Beside the steering post of a model truck, a small tray on each side of the deck gives loose leads and plugs a place to lie. This is its cover. The sizes are for the left one, x forward from the tray end's rear face, y from the truck's centre line. The right tray is its mirror image.
- It rests 8 mm above the deck on a side wall (x 2 to 53, y 32 to 34) and an end wall (x 0 to 2, y 26 to 42).
- An upright fin (x 22 to 50, y 9 to 10) stands along its inner edge and rises past it.
- The servo pedestal's wall fills x 7 to 9 out to y 20.5, and is taller than the tray.
- All neighbours are polystyrene.
- It carries at most a plug and a loop of lead, a few grams.
- Two a year, one for each side.

A few grams ask for no strength, so I rout the lid from 1 mm polystyrene and weld it to its neighbours with solvent. It spans 22 mm from the fin to the side wall.

The outline follows what it meets. It runs from x 0 to 53 and from y 10, against the fin, to y 35, 1 mm past the wall's outer face. The pedestal stands in the inner rear corner, so I cut away x 0 to 10 up to y 26. That clears the pedestal's wall by 1 mm ahead of it and 5.5 mm beside it, and leaves a 9 mm tongue that reaches back over the end wall.

The piece is flat with no marked face, so turned over it fits the other side, and one drawing serves both.

CAD program (CadQuery, mm):

```python
"""Tray lid, left side. x is counted from the truck's origin, 38 mm behind the tray end's rear face; y is from the centre line, and z = 0 is the lid's underside."""

import cadquery as cq

SHEET = 2
THIN = 1
PEDESTAL_X = (21, 47)
TRAY_X = (40, 91)
TRAY_Y = (10, 35)
TRAY_END_Y = (26, 42)

(x0, x1), (y0, y1), step = TRAY_X, TRAY_Y, PEDESTAL_X[1] + 1

result = (
    cq.Workplane("XY")
    .polyline([
        (x0 - SHEET, TRAY_END_Y[0]),
        (step, TRAY_END_Y[0]),
        (step, y0),
        (x1, y0),
        (x1, y1),
        (x0 - SHEET, y1),
    ])
    .close()
    .extrude(THIN)
)
```
